The pulling handle of a pedestrian-led carrier folds through 120° on a pin, and at each end of that swing a stop lands on the steering arm, a tube 40 mm wide. Each stop bridges two 6 mm steel cheeks that flank the arm, 42 mm apart inside, with its axis 55 mm from the pin's. Someone leaning on the grip with 250 N, 1.75 m from the pin, presses the stop on the arm with about 9 kN, spread over the arm's width. It stands outdoors all year; 200 pieces a year.

A plain round bar does this: it meets the arm the same way however it is turned, so it needs no alignment in the jig.

The arm is nearly as wide as the gap, so the bar is bent only a little. With 9 kN spread over 40 mm, and the cheeks' middles 48 mm apart, the moment is 9,000 / 8 × (2 × 48 - 40) = 63 N m. On 14 mm that is 234 MPa, below the 355 MPa yield point of S355. A 12 mm bar would reach 371 MPa and bend.

The bar is sawn to 60 mm. It passes through both cheeks and stands 3 mm proud on each side, where it is welded. It is powder coated together with the cheeks.

The model, in OpenSCAD:

```openscad
// Fold stop.

$fn = 96;

FOLD_STOP_D = 14;
SOCKET_D = 42;

cylinder(d = FOLD_STOP_D, h = SOCKET_D + 18);
```
